This is the front housing over the drive and electrics of a driverless truck. Heights are from the ground, x from the fork heel, y from the centreline. It stands on a skirt that ends at 250 mm, whose sides are at y = ±470 at x = 178 and close in by 6° to corners of R90 and a front at x = 512. Behind, it meets a deck at x = 178, 826 mm high. A steel sheet that stays on the deck closes the cover behind where it rises higher, up to 876 mm, and a tongue on it, 138 mm wide, runs forward close under the cover's top to the tiller's neck. A tiller on a turning neck of 110 mm diameter rises through it at x = 350, above a housing of 112 mm diameter that ends at 856 mm. The cover must come off toward the nose with the tiller in place. M6 threads wait inside both flanks at x = 190, at heights of 275, 523 and 771 mm. It carries a 22 mm stop button in reach at each front corner and a 28 mm light strip at 700 mm. It sees knocks but no working load; 150 are made a year.

At 150 a year a shell this large can't carry an injection mould, so it is vacuum formed in ABS over one raised tool, then trimmed and drilled on a router. The tool stands 333 mm high on a base of 940 x 584 mm, or 0.55 m², and has about 1.5 m² of surface, with the lower side that is trimmed away. The sheet thus thins about 2.7 times: one of 4.5 mm would end under 2 mm on average. The drawn wall of 4.5 mm takes a 12 mm sheet, which gives 4.4 mm on average, and is blown up before the tool rises so that it thins more evenly. The corners still end thinner.

The shape draws off the tool the way it leaves the truck, toward the nose. The flanks close in by 6°, the roof falls by 1.5°, and the crown narrows forward. The crown rises to 876 mm at the rear to clear the tiller's housing.

A slot 114 mm wide runs from the rear edge to the tiller's neck and leaves it 2 mm a side. It lets the cover slide forward past the tiller. The six screw holes are 8 mm for M6, which takes up forming tolerance.

Each front corner has a step for its stop button, tilted 13° outward and 4° forward. A panel 8 mm deep is sunk into the lower front.

CAD program (CadQuery, mm):

```python
"""Cover."""

from math import cos, hypot, radians, sin, tan
import cadquery as cq

SIDES = (-1, 1)  # right, left
BODY_HALF = 470
SEAM_X = 178
BASE_TOP = 250
DECK_TOP = 826
SIDE_TAPER, CORNER_X, CORNER_R, NOSE_X, NOSE_HALF, NOSE_R = 6, 478, 90, 512, 150, 1000
CORNER_Y = BODY_HALF - (CORNER_X - SEAM_X) * tan(radians(SIDE_TAPER))
COVER_T, COVER_X, COVER_EDGE_R, COVER_BLEND, COVER_FALL = 4.5, SEAM_X + 1, 16, 10, 1.5
SHOULDER_Y, SHOULDER_Z = 290, 835
CROWN = [(822, 324, 236, 486), (840, 272, 196, 460), (856, 224, 162, 445), (869, 168, 124, 433), (876, 96, 76, 418)]
STOP_AT, STOP_TILT = (414, 362, 819), (13, 4)
RECESS_HALF, RECESS_TOP, RECESS_DEPTH, RECESS_SPREAD = 280, 570, 8, 80
LIGHT_Z = 700
COVER_SCREW_X = 190
COVER_SCREW_ZS = (275, 523, 771)
NECK_SLOT = 114
TILLER_X = 350
HUB_Z = 965


def track(work, points):
    """Lines through corners (u, v) or (u, v, radius), with an arc at each corner that has a radius."""
    spots = [cq.Vector(*p[:2]) for p in points]
    for k, spot in enumerate(spots):
        start, arc = spot, None
        if len(points[k]) == 3:
            back, on, radius = (spots[k - 1] - spot).normalized(), (spots[(k + 1) % len(spots)] - spot).normalized(), points[k][2]
            half = back.getAngle(on) / 2
            start = spot + back * (radius / tan(half))
            arc = (spot + (back + on).normalized() * (radius / sin(half) - radius), spot + on * (radius / tan(half)))
        work = work.lineTo(start.x, start.y) if k else work.moveTo(start.x, start.y)
        if arc:
            work = work.threePointArc(*arc)
    return work


def outline(work, points):
    return track(work, points).close()


def inset(points, by):
    """An open run of corners, moved square to itself toward its left."""
    spots, moved = [cq.Vector(*p[:2]) for p in points], []
    lefts = [cq.Vector(0, 0, 1).cross((b - a).normalized()) for a, b in zip(spots, spots[1:])]
    for k, spot in enumerate(spots):
        before, after = lefts[max(k - 1, 0)], lefts[min(k, len(lefts) - 1)]
        new = spot + (before + after) * (by / (1 + before.dot(after)))
        moved.append((new.x, new.y, *(r - by * (1 if before.cross(after).z > 0 else -1) for r in points[k][2:])))
    return moved


def side_y(x):
    """Half the body's width where its sides close in."""
    return BODY_HALF - (x - SEAM_X) * tan(radians(SIDE_TAPER))


def front_x(y):
    """The body's front between nose and corner."""
    return NOSE_X - (NOSE_X - CORNER_X) * (y - NOSE_HALF) / (CORNER_Y - NOSE_HALF)


def round_the_nose(*tail):
    """The body's plan, counter-clockwise from the right side. tail: the left side's corners behind the front corner."""
    left = [(NOSE_X, NOSE_HALF, NOSE_R), (CORNER_X, CORNER_Y, CORNER_R), *tail]
    return [(p[0], -p[1], *p[2:]) for p in left[::-1]] + left


def stop_plane(side):
    """The face of the step that carries a stop button."""
    x, y, z = STOP_AT
    along, sideways = tan(radians(STOP_TILT[1])), tan(radians(STOP_TILT[0]))
    return cq.Plane((x, side * y, z), xDir=(1, 0, -along), normal=(along, side * sideways, 1))


def cover_screw_plane(side, z):
    """Where a screw bears on the cover's side."""
    taper = radians(SIDE_TAPER)
    return cq.Plane((COVER_SCREW_X, side * side_y(COVER_SCREW_X), z), xDir=(0, 0, 1), normal=(sin(taper), side * cos(taper), 0))


def cover_body(wall=0.0):
    """The cover's outer form, or the room inside its wall. It runs on past the rear and the lower edge."""
    rear, low, fall = SEAM_X - 40, BASE_TOP - 40, tan(radians(COVER_FALL))
    plan = round_the_nose((rear, side_y(rear)))

    back, front = front_x(RECESS_HALF) - 2 * RECESS_DEPTH, NOSE_X + 5
    less = wall * hypot(RECESS_SPREAD, front - back) / (front - back)
    sections = []
    for x, grow in ((back, less), (front, RECESS_SPREAD + less)):
        half, top = RECESS_HALF - RECESS_SPREAD / 2 + grow, RECESS_TOP - RECESS_SPREAD / 2 + grow
        corners = [(-half, low - 10), (half, low - 10), (half, top, 40 + grow), (-half, top, 40 + grow)]
        sections.append(outline(cq.Workplane("YZ", origin=(x, 0, 0)), corners).val())
    recess = cq.Workplane(obj=cq.Solid.makeLoft(sections, True)).cut(
        outline(cq.Workplane(origin=(0, 0, low - 20)), inset(plan, wall + RECESS_DEPTH)).extrude(DECK_TOP - low + 20)
    )

    sections = []
    for z, back, front, nose in CROWN:
        level = cq.Plane((SEAM_X, 0, z - wall), xDir=(1, 0, -fall), normal=(fall, 0, 1))
        length, shrink, corner = nose - SEAM_X - 0.4 * wall, 0.2 * wall, 0.7 * front - 0.3 * wall
        back += (back - front) * 60 / length
        corners = [(-60, shrink - back), (length, shrink - front, corner), (length, front - shrink, corner), (-60, back - shrink)]
        sections.append(outline(cq.Workplane(level), corners).val())
    crown = cq.Workplane(obj=cq.Solid.makeLoft(sections))

    edge, middle = DECK_TOP - wall + 60 * fall, SHOULDER_Z - wall + 60 * fall
    roof = [(-BODY_HALF - 20, 0), (BODY_HALF + 20, 0), (BODY_HALF + 20, edge), (SHOULDER_Y, middle, 600), (-SHOULDER_Y, middle, 600), (-BODY_HALF - 20, edge)]
    under_roof = cq.Solid.extrudeLinear(
        outline(cq.Workplane("YZ", origin=(SEAM_X - 60, 0, 0)), roof).val(), [], cq.Vector(1, 0, -fall) * 450
    )
    body = outline(cq.Workplane(origin=(0, 0, low)), inset(plan, wall)).extrude(HUB_Z - low).intersect(under_roof)

    rim = track(cq.Workplane(), inset(plan, wall)).wire().val()

    def from_rim(edge):
        spot = edge.positionAt(0.5)
        return rim.distance(cq.Vertex.makeVertex(spot.x, spot.y, 0))

    body = (
        body.edges()
        .filter(lambda e: e.BoundingBox().zmin > DECK_TOP - 30 and from_rim(e) < 0.01)
        .fillet(COVER_EDGE_R - wall)
        .clean()
    )

    for side in SIDES:
        sections = []
        for height, grow in ((-wall, wall / 2), (50, 50 + 1.5 * wall)):
            u, v, radius = 152 + grow, 150 + grow, 45 + grow
            corners = [(100 + a * u, side * 60 + b * v, radius) for a, b in ((-1, -1), (1, -1), (1, 1), (-1, 1))]
            sections.append(outline(cq.Workplane(stop_plane(side)).workplane(offset=height), corners).val())
        step = cq.Solid.makeLoft(sections, True)

        def on_step(edge):
            return step.distance(cq.Vertex.makeVertex(*edge.positionAt(0.5).toTuple())) < 0.01

        # where the step runs out through the body's side and front
        body = body.cut(step)
        body = (
            body.edges()
            .filter(lambda e: from_rim(e) < COVER_EDGE_R / 2 and on_step(e))
            .fillet(COVER_BLEND - wall)
            .clean()
        )

    return body.union(crown).cut(recess)


part = cover_body().cut(cover_body(COVER_T))
part = part.intersect(
    cq.Workplane(origin=(COVER_X, -BODY_HALF - 10, BASE_TOP + 1)).box(
        NOSE_X + 10 - COVER_X, 2 * (BODY_HALF + 10), HUB_Z - BASE_TOP - 1, centered=False
    )
)

slot_end = TILLER_X + NECK_SLOT / 2
part = part.cut(cq.Workplane(origin=(slot_end / 2, 0, DECK_TOP)).slot2D(slot_end, NECK_SLOT).extrude(HUB_Z - DECK_TOP))
part = part.cut(cq.Workplane("YZ", origin=(NOSE_X - 10, 0, LIGHT_Z)).circle(8 / 2).extrude(11))

for s in SIDES:
    part = part.cut(cq.Workplane(stop_plane(s)).circle(22.5 / 2).extrude(16 / 2, both=True))
    for z in COVER_SCREW_ZS:
        part = part.cut(cq.Workplane(cover_screw_plane(s, z)).circle(4).extrude(12 / 2, both=True))

result = part
```
